Design the block that anchors a ball screw at the foot of a telescopic leg. The screw pushes and pulls with up to 3.9 kN.

Datum: screw axis, z = 0 on the steel shelf under the block. The shelf has M6 threads at x = ±70, y = ±20. The bearing is a 3204 double-row type, 20 × 47 × 20.6 mm; a flat cap on top of your block will hold it down. Two 16 mm guide bars start in the block at x = ±50, y = 0 and must stand parallel to the screw. Two pillars with 12 mm spigots, 5 mm long, hang below at x = ±72, y = 0 and centre a brake on the screw. Their M6 screws come down from above through the cap, which covers the whole block and carries their heads.

The leg leaves x = ±86 and y = -35 to +37. It is dry inside, with some belt dust. Quantity: 120 a year.

Five things must line up with the screw: the bearing, two bars and the brake's two pillars. One block milled from 6061-T6 plate lets me finish all those seats in a single set-up. In steel it would weigh about 1.7 kg; in aluminium it is about 0.6 kg.

The block is 164 × 68 × 25 mm. The bearing drops in from the top, into a 46.97 mm seat that grips it. A 40 mm hole below leaves a floor 4.4 mm thick for the push. Sheared round the bearing's edge, 3.9 kN gives 3,900/(π × 47 × 4.4) = 6 MPa, and the shelf backs most of it. The pull goes to the cap, which is held by the M6 screws to the shelf and by four M5 threads 12 mm deep.

The bar seats are 16.03 mm and run right through, so the bars stand on the shelf and are held over 25 mm. The pillar holes also run through, which lets their screws pass from above. Every seat has a 0.5 mm lead-in.

The part in build123d (millimetres):

```python
"""Bearing block."""

import math
from functools import cache
from build123d import *

FORE, AFT, LEFT, RIGHT, UP, DOWN = (Vector(v) for v in ((-1, 0, 0), (1, 0, 0), (0, -1, 0), (0, 1, 0), (0, 0, 1), (0, 0, -1)))
SIDES = {-1: "left", 1: "right"}
PITCH = {3: 0.5, 4: 0.7, 5: 0.8, 6: 1, 8: 1.25, 10: 1.5, 12: 1.75, 16: 2, 20: 1, 25: 1.5}
CLEAR = {3: 3.4, 4: 4.5, 5: 5.5, 6: 6.6, 8: 9, 10: 11, 12: 13.5}
LEAD_IN = 0.5  # chamfer at the mouth of every seat and reamed hole
PILLAR_X = 72
PILLAR_SPIGOT = (12, 5)
BLOCK_T = 25
BLOCK_SIZE = (164, 68)
BLOCK_SCREWS = (70, 20)
CAP_SCREWS = (14, 27)
THRUST, THRUST_SHOULDER = (20, 47, 20.6), 40  # bearing 3204
BEARING_SEAT = 46.97
BAR_SEAT = 16.03
BAR_X = 50


def tan(degrees):
    return math.tan(math.radians(degrees))


def grid(xs, ys):
    return [(x, y) for x in xs for y in ys]


def corners(x, y):
    return grid((-x, x), (-y, y))


def rectangle(x0, x1, y0, y1, r=0):
    return [(x0, y0, r), (x1, y0, r), (x1, y1, r), (x0, y1, r)]


def facing(at, way, x=None):
    """A place whose z points that way."""
    return Location(Plane(origin=Vector(at), z_dir=Vector(way), x_dir=x and Vector(x)))


PILLARS = [(k * PILLAR_X, 0) for k in SIDES]


def outline_of(plane, outline, holes=(), windows=(), slots=()):
    """A sketch. A corner is (x, y) or (x, y, radius); holes are (diameter, centres), slots (width, points along the slot)."""
    with BuildSketch(plane) as sketch:
        for k, loop in enumerate((outline, *windows) if outline else ()):
            Polygon(*(p[:2] for p in loop), align=None, mode=Mode.SUBTRACT if k else Mode.ADD)
            for x, y, r in (p for p in loop if len(p) > 2 and p[2]):
                fillet(sketch.vertices().sort_by_distance((x, y, 0))[0], r)
        for d, centres in holes:
            with Locations(*centres):
                Circle(d / 2, mode=Mode.SUBTRACT)
        for width, path in slots:
            SlotArc(Edge.make_three_point_arc(*path) if len(path) == 3 else Edge.make_line(*path), width, mode=Mode.SUBTRACT if outline else Mode.ADD)
    return sketch.sketch


def wall(plane, t, outline, holes=(), windows=(), slots=(), mode=Mode.ADD):
    """A flat wall, t thick, on the plane's upper side."""
    extrude(outline_of(plane, outline, holes, windows, slots), amount=t, dir=plane.z_dir, mode=mode)


def peg(d, length, way, *spots, mode=Mode.ADD):
    with Locations(*(facing(p, way) for p in spots)):
        Cylinder(d / 2, length, align=(Align.CENTER, Align.CENTER, Align.MIN), mode=mode)


def drill(d, depth, way, *spots):
    peg(d, depth, way, *spots, mode=Mode.SUBTRACT)


def blind_thread(d, depth):
    """Radius and depth down a blind tapped hole: thread, three pitches of core hole, drill point."""
    core, floor = round(d - PITCH[d], 1) / 2, depth + 3 * PITCH[d]
    return [(d / 2, 0), (d / 2, depth), (core, depth), (core, floor), (0, floor + core * tan(31))]


def tap(d, depth, way, *spots):
    for p in spots:
        spin([(0, 0), *blind_thread(d, depth)], facing(p, way), Mode.SUBTRACT)


def lead_in(d, way, *spots):
    """Chamfers the mouths of holes that run that way from these spots."""
    for p in spots:
        spin([(0, 0), (d / 2 + LEAD_IN, 0), (d / 2, LEAD_IN), (0, LEAD_IN)], facing(p, way), Mode.SUBTRACT)


def spin(profile, place=Location(), mode=Mode.ADD):
    """A profile of (radius, z), revolved about the place's z."""
    frame = Plane(place)
    revolve(outline_of(Plane(frame.origin, x_dir=frame.x_dir, z_dir=-frame.y_dir), profile), Axis(frame.origin, frame.z_dir), mode=mode)


def at_z(z, spots):
    return [(x, y, z) for x, y in spots]


@cache
def make_bearing_block():
    """Holds the screw's bearing, the guide bars and the brake's pillars"""
    with BuildPart() as part:
        wall(Plane.XY, BLOCK_T, rectangle(-BLOCK_SIZE[0] / 2, BLOCK_SIZE[0] / 2, -BLOCK_SIZE[1] / 2, BLOCK_SIZE[1] / 2, 6),
             holes=[(THRUST_SHOULDER, [(0, 0)]), (BAR_SEAT, [(-BAR_X, 0), (BAR_X, 0)]), (CLEAR[6], corners(*BLOCK_SCREWS))])
        drill(BEARING_SEAT, THRUST[2], DOWN, (0, 0, BLOCK_T))
        lead_in(BEARING_SEAT, DOWN, (0, 0, BLOCK_T))
        lead_in(BAR_SEAT, DOWN, (-BAR_X, 0, BLOCK_T), (BAR_X, 0, BLOCK_T))
        drill(PILLAR_SPIGOT[0], BLOCK_T, UP, *at_z(0, PILLARS))
        lead_in(PILLAR_SPIGOT[0], UP, *at_z(0, PILLARS))
        tap(5, 12, DOWN, *at_z(BLOCK_T, corners(*CAP_SCREWS)))
    return part.part


result = make_bearing_block()
```
